This cover closes a water-driven pool cleaner head, carries its hose swivel and gives it a glossy face; 30,000 are needed a year, for chlorinated water and sun. Measured from the hose axis at floor level, with the nose toward -y, it stands on six base posts at (±24, -95), (±119, 47) and (±45, 88), whose tops at z 42 pass 3.5 mm screws, and at z 98 it carries a 51 mm swivel flange under a nut threaded 56 x 3 mm, which passes on a 50 N pull. It also seals round a 38.5 mm outlet with an O-ring at z 89.5, holds two clear ABS panes bowed to 160 mm, with windows of about 119 x 30.5 mm in rubber rims and flanges of about 126 x 38 mm behind the wall, leaves openings for rollers pivoted at (0, -121) and (±129, 31), 57 and 33.5 mm wide, keeps those 4.2 mm pivots at z 13, the side ones turned to face 45° outward, down in saddles 58 and 32 mm apart, and lets trapped air out.

Gloss, and panes of clear ABS that can be welded in from behind, point to ABS. Plain ABS dulls and turns brittle in sun, so the grade must be UV-stabilised. Injection moulding gives the curved skin and all its fittings in one piece with a 2.5 mm wall.

The mould parts at the rim, and the end walls lean 7° so that they draw. The four round pads above the rollers stand 0.5 mm proud of walls that lean only about 9 to 12°. Lower edges of 35°, like the upper ones, would hook the cavity by nearly 0.4 mm, so they fade out at 7° to the wall, over 4 mm, which leaves them about 2° of draft or more. The neck carries a thread ridge 0.8 mm high over 480°, with a square shoulder at z 98 for the nut to seat on. Slides form it. Inside the neck a 39 mm sleeve takes the outlet and its O-ring.

Six 7 mm bosses come down to the posts, cored 2.8 mm for the screws. Ribs 1 mm thick end 0.15 mm above the pivot journals, so the arms swing freely but cannot lift out. Draft thickens the ribs toward their roots, and under gloss, sinks show from about 1.5 mm, 60% of the wall. Ribs of 1.3 mm with 0.6° of draft would reach about 2.2 mm; these have 0.3°, which gives 1.5 mm after 45 mm, and their slots in the core are polished along the draw. The bosses' walls are about 2.5 mm thick, to hold the screws. So a groove thins the shell's wall by 0.75 mm round each boss's root, and the bore runs as deep into it. The largest ball that fits in the root is then 1.75 + 2.5²/(4 × 1.75) = 2.6 mm, no more than the 2.5 + 1.5²/(4 × 2.5) = 2.7 mm over a 1.5 mm rib. A plain root would hold 3.1 mm, and one with the groove alone 2.9 mm. Cavity and core shut on each other across the eye openings and the three 5 mm air holes behind the neck.

The model, in CadQuery:

```python
"""Shell."""

import cadquery as cq
from math import cos, degrees, radians, sin, sqrt, tan

WALL = 2.5
DRAFT = 0.6  # bosses, bores and hidden walls
PLAY = 0.3  # on the diameter of moulded running fits
RIM_Z = 6
NOSE_Y, HALF_WIDTH, END_LEAN, SHOULDER_R, BROW_R = -136, 159, 7, 22, 3.5
BACK_Y, BACK_R, HIP_R = 114, 250, 95
DOME_Y, DOME_Z, DOME_R = -12, 74, 700
SIDE_FOOT = [(36, -136), (74, -60), (152, 39)]  # arc of the right wall at the rim
SIDE_TOP, SIDE_TOP_Z = [(29, -135), (56, -47), (144, 46)], 76
CROWN_AT, CROWN_SIZE, CREST_Z = (0, -4, 46), (146, 127, 44), 53  # centre and half axes of the crest's top
FLANK = [(3, -135), (14, -86), (31, -42), (55, 4), (80, 32), (150, 48)]  # the crest's right edge at FLANK_Z
BACK_FLANK = [(160, 56), (100, 66), (50, 68), (0, 60)]
FLANK_Z, FLANK_LEAN, CREST_R, CREST_FOOT_R = 70, 25, 7, 3
MARK_D, MARK_H, MARK_EDGE, MARK_FADE, MARKS = 15, 0.5, 35, 7, [(37, -118, 43), (133, 26, 46)]  # round pads above the rollers; their lower edges fade out, to draw
BLEED_D, BLEED_R, BLEED_TURN = 5, 43, 14  # three holes behind the neck let the air out
EYE_AT, EYE_TURN, EYE_LEAN, EYE_BOW = (64.5, -30.5, 49.5), 57, 31, 160
EYE_L, EYE_UP, EYE_DOWN, EYE_TIP_R = 122, 14, 19.5, 3
SOCKET_AT, SOCKET_TOP, SOCKET_FLARE, SOCKET_R, SOCKET_EDGE_R = (73, -36), 90, 30, 3, 4.5
SOCKET = [(-76, 90), (-72, 66), (-61, 51), (-35, 37), (0, 31), (35, 37), (62, 52), (90, 90)]  # along the wall, up
RIM_LIP = 0.6
NECK_D, NECK_Z, NECK_FOOT_D, NECK_STEP_Z, NECK_FOOT_R = 66, 98, 69, 94, 3
THREAD_D, THREAD_PITCH, THREAD_L = 56, 3, 6  # a moulded cap thread of 30 degree flanks
THREAD_H = 0.8
THREAD_CREST = 0.6
THREAD_TURN = 480
THREAD_START = 20
FLANGE_D = 51
SLEEVE_BORE, SLEEVE_Z = 39, 83  # under the neck; takes the turbine's outlet
PIVOT_Z = 13
JOURNAL_D = 4.2
NOSE_PIVOT_Y, NOSE_GAP, CORNER_AT, CORNER_TURN, CORNER_GAP, GAP_Z = -121, 57, (129, 31), 45, 33.5, 34
NOSE_SPAN, CORNER_SPAN, KEEPER_T, KEEPER_DRAFT = 58, 32, 1, 0.3  # between the saddles; the ribs stay within 60% of the wall
SADDLE_T = 3.5
SADDLE_FRONT = 5
SCREW_L = 16
PILOT_D = 2.8
SCREW_BOSS_D = 7
ROOT_W, ROOT_H = 1.5, 0.75  # the groove round a boss's root, against sinks
TOWERS = [(24, -95), (119, 47), (45, 88)]
TOWER_Z = 42
OUTLET_BORE = 30
THREAD_ROOT = THREAD_D / 2 - THREAD_H
SADDLE_Z = PIVOT_Z + (JOURNAL_D + PLAY) / 2
NOSE = cq.Location((0, NOSE_PIVOT_Y, PIVOT_Z))
RIGHT = cq.Location((*CORNER_AT, PIVOT_Z), (0, 0, 1), CORNER_TURN)
LEFT = cq.Location((-CORNER_AT[0], CORNER_AT[1], PIVOT_Z), (0, 0, 1), -CORNER_TURN)


def slope(degrees_):
    return tan(radians(degrees_))


def rotated(vector, angle):
    """The vector, turned about z."""
    c, s = cos(radians(angle)), sin(radians(angle))
    return cq.Vector(vector.x * c - vector.y * s, vector.x * s + vector.y * c, vector.z)


def gap(shape, point):
    """The distance from a shape to a point."""
    return shape.distance(cq.Vertex.makeVertex(*cq.Vector(point).toTuple()))


def seam(body, *parts):
    """The body's edges that lie on the surface of each of these parts."""
    shells = [part.shells().val() for part in parts]
    return [
        e for e in body.edges().vals()
        if e.Length() > 0.001 and all(gap(s, e.positionAt(k)) < 0.01 for s in shells for k in (0.5, 0.3, 0.7))
    ]


def block(low, high):
    """All that lies between two heights."""
    return cq.Workplane(origin=(0, 0, low)).rect(600, 600).extrude(high - low)


def eye_plane():
    """Touches the middle of the right eye: x along it, z outward."""
    turn, lean = radians(EYE_TURN), radians(EYE_LEAN)
    return cq.Plane(EYE_AT, xDir=(cos(turn), sin(turn), 0), normal=(sin(turn) * cos(lean), -cos(turn) * cos(lean), sin(lean)))


def bow(radius, length):
    """The cylinder that an eye is bent round, in the frame of the eye."""
    return cq.Workplane().cylinder(length, radius).rotate((0, 0, 0), (1, 0, 0), 90).translate((0, 0, EYE_BOW))


def beside(points, by, count=11):
    """Points on the left of the spline through these."""
    line = cq.Edge.makeSpline([cq.Vector(*p) for p in points])
    return [line.positionAt(k / (count - 1)) + rotated(line.tangentAt(k / (count - 1)), 90) * by for k in range(count)]


def turned(points, rounds=()):
    """The solid that the outline (r, z) sweeps about z; rounds: (number of a corner, radius)."""
    section = cq.Sketch().polygon([*points, points[0]])
    for corner, radius in rounds:
        section = section.reset().vertices(cq.NearestToPointSelector((*points[corner], 0))).fillet(radius)
    return cq.Workplane("XZ").placeSketch(section.reset()).revolve(360, (0, 0, 0), (0, 1, 0))


def pilot(depth):
    """The cored hole for a tapping screw; it has its nominal size half-way along the thread."""
    mouth = PILOT_D / 2 + (SCREW_L - WALL) / 2 * slope(DRAFT)
    return turned([(0, 0), (mouth, 0), (mouth - depth * slope(DRAFT), depth), (0, depth)])


def thread(root, crest, start, z):
    """One right-handed ridge that stands on the radius root, and begins at that angle and height."""
    sunk = root - 0.2
    foot, tip = THREAD_CREST / 2 + (crest - sunk) * slope(30), THREAD_CREST / 2
    helix = cq.Wire.makeHelix(THREAD_PITCH, THREAD_PITCH * THREAD_TURN / 360, root)
    ridge = (
        cq.Workplane("XZ")
        .polyline([(sunk, -foot), (crest, -tip), (crest, tip), (sunk, foot)])
        .close()
        .sweep(helix, isFrenet=True)
    )
    return ridge.rotate((0, 0, 0), (0, 0, 1), start).translate((0, 0, z))


def plan(inset):
    """The rim's outline before the sides are hollowed."""
    x, nose = HALF_WIDTH - inset, NOSE_Y + inset
    y = BACK_Y - BACK_R + sqrt((BACK_R - inset) ** 2 - x * x)
    return (
        cq.Sketch()
        .arc((x, y), (0, BACK_Y - inset), (-x, y))
        .segment((-x, y), (-x, nose))
        .segment((-x, nose), (x, nose))
        .segment((x, nose), (x, y))
        .assemble()
        .vertices(">Y")
        .fillet(HIP_R - inset)
        .reset()
        .vertices("<Y")
        .fillet(50 - inset)
        .reset()
    )


def dome(inset):
    # the ball lies on its side, to keep its poles and its seam off the top
    ball = (
        cq.Workplane()
        .sphere(DOME_R - inset)
        .rotate((0, 0, 0), (0, 1, 0), 90)
        .rotate((0, 0, 0), (1, 0, 0), 90)
        .translate((0, DOME_Y, DOME_Z - DOME_R))
    )
    return (
        cq.Workplane(origin=(0, 0, RIM_Z))
        .placeSketch(plan(inset))
        .extrude(DOME_Z + RIM_Z, taper=END_LEAN)
        .intersect(ball)
        .faces("%SPHERE")
        .edges()
        .fillet(SHOULDER_R - inset)
    )


def side_arc(z):
    """The right wall's outer face at this height."""
    k = (z - RIM_Z) / (SIDE_TOP_Z - RIM_Z)
    return cq.Edge.makeThreePointArc(*[cq.Vector(*foot) + (cq.Vector(*top) - cq.Vector(*foot)) * k for foot, top in zip(SIDE_FOOT, SIDE_TOP)])


def eye_socket(inset):
    turn = radians(EYE_TURN)
    wall = cq.Plane((*SOCKET_AT, 0), xDir=(cos(turn), sin(turn), 0), normal=(sin(turn), -cos(turn), 0))
    sections = []
    for out in (-42, 14):
        k = 1 + out * slope(SOCKET_FLARE) / 60
        edge = beside([(x * k, SOCKET_TOP + (z - SOCKET_TOP) * k) for x, z in SOCKET], -inset / cos(radians(SOCKET_FLARE)))
        sections.append(cq.Workplane(wall).workplane(offset=out).spline(edge).close().val())
    body = (
        cq.Workplane(obj=cq.Solid.makeLoft(sections, True))
        .intersect(bow(EYE_BOW + inset, 300).val().moved(cq.Location(eye_plane())))
        .intersect(block(-100, SIDE_TOP_Z + 2))
    )
    if not inset:
        body = body.faces("%CYLINDER").edges("<Z").fillet(SOCKET_R)
    return body


def side_hollow(inset):
    """All that lies outside the right wall and its eye socket."""
    sections = []
    for z in (0, SIDE_TOP_Z + 4):
        arc = side_arc(z)
        centre, radius = arc.arcCenter(), arc.radius()
        over = degrees(25 / radius)
        front, middle, back = [centre + rotated(arc.positionAt(k) - centre, turn) * (1 + 1.03 * inset / radius) for k, turn in ((0, over), (0.5, 0), (1, -over))]
        sections.append(
            cq.Workplane(origin=(0, 0, z))
            .moveTo(front.x, front.y)
            .threePointArc((middle.x, middle.y), (back.x, back.y))
            .lineTo(260, 60)
            .lineTo(260, -200)
            .lineTo(front.x, -200)
            .close()
            .val()
        )
    body = (
        cq.Workplane(obj=cq.Solid.makeLoft(sections, True))
        .union(eye_socket(inset))
        .intersect(block(-10, SIDE_TOP_Z))
    )
    if not inset:
        long_edges = [e for e in body.edges().vals() if e.Length() > EYE_L and e.positionAt(0.5).z > RIM_Z]
        body = body.newObject([min(long_edges, key=lambda e: e.positionAt(0.5).z)]).fillet(SOCKET_EDGE_R)
    return body


def bank(foot, inset, far):
    """All that lies outside one leaning flank of the crest."""
    sections = []
    for z in (CROWN_AT[2] - 2, NECK_STEP_Z):
        edge = beside(foot, (z - FLANK_Z) * slope(FLANK_LEAN) + inset / cos(radians(FLANK_LEAN)))
        sections.append(cq.Workplane(origin=(0, 0, z)).spline(edge).polyline(far, includeCurrent=True).close().val())
    return cq.Workplane(obj=cq.Solid.makeLoft(sections, True))


def crest(inset):
    a, b, c = [half - inset for half in CROWN_SIZE]
    ball = cq.Workplane().sphere(1).rotate((0, 0, 0), (0, 1, 0), 90).val()
    crown = ball.transformGeometry(cq.Matrix([[a, 0, 0, 0], [0, b, 0, 0], [0, 0, c, 0], [0, 0, 0, 1]]))
    right = bank(FLANK, inset, [(200, 40), (200, -160)])
    back = bank(BACK_FLANK + [(-x, y) for x, y in BACK_FLANK[-2::-1]], inset, [(-160, 200), (160, 200)])
    body = (
        cq.Workplane(obj=crown)
        .translate(CROWN_AT)
        .cut(right)
        .cut(right.mirror("YZ"))
        .cut(back)
        .intersect(block(CREST_Z - inset, 200))
    )
    return body.newObject([e for e in body.edges().vals() if e.positionAt(0.5).z > FLANK_Z]).fillet(CREST_R - inset)


def mark_planes(hollow):
    """On the right wall, under each round pad; y runs up the wall."""
    wall = min(hollow.faces().vals(), key=lambda face: gap(face, MARKS[0]))
    planes = []
    for mark in MARKS:
        at = cq.Vector(mark)
        normal = wall.normalAt(at).normalized()
        reach = normal * gap(wall, at)
        spot = min([at + reach, at - reach], key=lambda point: gap(wall, point))
        planes.append(cq.Plane(spot, xDir=normal.cross(cq.Vector(0, 0, 1)), normal=normal * -1))
    return planes


def skin():
    """The shell as one full body."""
    hollow = side_hollow(0)
    hollows = [hollow, hollow.mirror("YZ")]
    bore, lead = (FLANGE_D + 2 * PLAY) / 2, 0.4
    neck = turned([(0, 78), (NECK_FOOT_D / 2 + 2, 78), (NECK_FOOT_D / 2, NECK_STEP_Z), (NECK_D / 2, NECK_STEP_Z + 0.5), (NECK_D / 2 - 0.2, NECK_Z),
                   (THREAD_ROOT, NECK_Z), (THREAD_ROOT, NECK_Z + THREAD_L),
                   (bore + lead, NECK_Z + THREAD_L), (bore + 0.1, NECK_Z + THREAD_L - lead), (bore, NECK_Z), (0, NECK_Z)], [(2, 1), (4, 1.5)])

    top = dome(0)
    body = top.cut(hollows[0]).cut(hollows[1])
    brows = [e for h in hollows for e in seam(body, top, h) if e.positionAt(0.5).z > RIM_Z + 1]
    body = body.newObject(brows).fillet(BROW_R)

    below, ridge = body, crest(0)
    body = below.union(ridge)
    body = body.newObject(seam(body, below, ridge)).fillet(CREST_FOOT_R)

    below = body
    body = below.union(neck)
    body = body.newObject(seam(body, below, neck)).fillet(NECK_FOOT_R)

    upper, lower = 1 / slope(MARK_EDGE), 1 / slope(MARK_FADE)  # how far a pad's edges run for each mm of height
    for plane in mark_planes(hollow):
        circles = [
            cq.Workplane(plane)
            .workplane(offset=out)
            .moveTo(0, out * (lower - upper) / 2)
            .circle(MARK_D / 2 - out * (lower + upper) / 2)
            .val()
            for out in (-MARK_H, MARK_H)
        ]
        pad = cq.Workplane(obj=cq.Solid.makeLoft(circles, True))
        body = body.union(pad).union(pad.mirror("YZ"))
    return body.union(thread(THREAD_ROOT, THREAD_D / 2, THREAD_START, NECK_Z + 1))


def keeper(length, width):
    """A rib that keeps a pivot down; it widens upwards."""
    height = 60
    wider = 2 * height * slope(KEEPER_DRAFT)
    return (
        cq.Workplane()
        .rect(length, width)
        .workplane(offset=height)
        .rect(length + wider, width + wider)
        .loft(ruled=True)
    )


def room():
    """What the shell leaves free inside, round its bosses, its sleeve and the ribs that keep the pivots down."""
    ledge, bore = NECK_Z - WALL, SLEEVE_BORE / 2
    neck = turned([(0, 66), (NECK_FOOT_D / 2 - WALL + 3, 66), (NECK_FOOT_D / 2 - WALL, NECK_STEP_Z - 2), (NECK_D / 2 - WALL, NECK_STEP_Z - 1),
                   (NECK_D / 2 - WALL - 0.2, ledge), (OUTLET_BORE / 2, ledge), (OUTLET_BORE / 2, NECK_Z), (0, NECK_Z)])
    sleeve = turned([(bore - 0.05, ledge), (bore + 0.1, SLEEVE_Z + 1), (bore + 0.7, SLEEVE_Z), (bore + 2, SLEEVE_Z), (bore + 2.2, ledge)])

    corner = cq.Location((*CORNER_AT, SADDLE_Z), (0, 0, 1), CORNER_TURN)
    fittings = (
        keeper(16, KEEPER_T)
        .translate((NOSE_SPAN / 2 - 0.2 + 8, NOSE_PIVOT_Y, SADDLE_Z))
        .union(keeper(16, KEEPER_T).val().moved(corner * cq.Location((CORNER_SPAN / 2 + 8, 0, 0))))
        .union(keeper(KEEPER_T, 22).val().moved(corner * cq.Location((-(CORNER_SPAN + SADDLE_T) / 2, SADDLE_FRONT - 11, 0))))
    )
    boss_r = SCREW_BOSS_D / 2
    boss = turned([(0, 0), (boss_r, 0), (boss_r + 40 * slope(DRAFT), 40), (0, 40)]).cut(pilot(30))
    for at in TOWERS:
        fittings = fittings.union(boss.translate((*at, TOWER_Z)))
    fittings = fittings.mirror("YZ", union=True)

    hollow = side_hollow(WALL)
    hall = dome(WALL).cut(hollow).cut(hollow.mirror("YZ")).union(crest(WALL))
    # the room rises into the wall round each boss's root and at the end of its bore
    body = hall
    for at in TOWERS:
        column = cq.Workplane(origin=(*at, TOWER_Z)).circle(SCREW_BOSS_D / 2 + ROOT_W).extrude(40)
        root = hall.intersect(column).translate((0, 0, ROOT_H))
        body = body.union(root).union(root.mirror("YZ"))
    return body.union(neck).cut(sleeve).cut(fittings)


def gateways():
    """The three roller openings, as bodies that reach through the wall."""
    openings = []
    for place, width, near in ((NOSE, NOSE_GAP, 6), (RIGHT, CORNER_GAP, 1.5), (LEFT, CORNER_GAP, 1.5)):
        high, low = GAP_Z - PIVOT_Z, -PIVOT_Z
        foot, top = width / 2 + RIM_Z * slope(1.5), width / 2 - (GAP_Z - RIM_Z) * slope(1.5)
        opening = (
            cq.Workplane("XZ", origin=(0, -near, 0))
            .polyline([(-foot, low), (foot, low), (top, high), (-top, high)])
            .close()
            .extrude(16)
            .edges("|Y and >Z")
            .fillet(2)
        )
        openings.append(cq.Workplane(obj=opening.val().moved(place)))
    return openings


def lens(grow, z):
    """An eye's outline as a column from this height, grown from the outer edge of its rubber rim."""
    tip = EYE_L / 2 + EYE_TIP_R
    up_r, down_r = [(tip**2 + rise**2) / (2 * rise) for rise in (EYE_UP, EYE_DOWN)]
    return (
        cq.Workplane(origin=(0, EYE_UP - up_r, z))
        .circle(up_r + grow)
        .extrude(30)
        .intersect(cq.Workplane(origin=(0, down_r - EYE_DOWN, z)).circle(down_r + grow).extrude(30))
        .edges("|Z")
        .fillet(EYE_TIP_R + grow)
    )


def bowed(grow, inner, outer):
    """A layer of an eye, between two heights over the socket's floor."""
    return lens(grow, inner - 1).intersect(bow(EYE_BOW - inner, 80)).cut(bow(EYE_BOW - outer, 80))


def eye_holes():
    hole = cq.Workplane(obj=bowed(-RIM_LIP, -WALL - 0.5, 3).val().moved(cq.Location(eye_plane())))
    return [hole, hole.mirror("YZ")]


def bleed_holes():
    depth = NECK_STEP_Z - SLEEVE_Z
    hole = turned([(0, 0), (BLEED_D / 2, 0), (BLEED_D / 2 + depth * slope(1), depth), (0, depth)]).translate((0, BLEED_R, SLEEVE_Z - WALL))
    return [hole.rotate((0, 0, 0), (0, 0, 1), turn) for turn in (-BLEED_TURN, 0, BLEED_TURN)]


shell = skin().cut(room())
for opening in [*gateways(), *eye_holes(), *bleed_holes()]:
    shell = shell.cut(opening)

result = shell
```
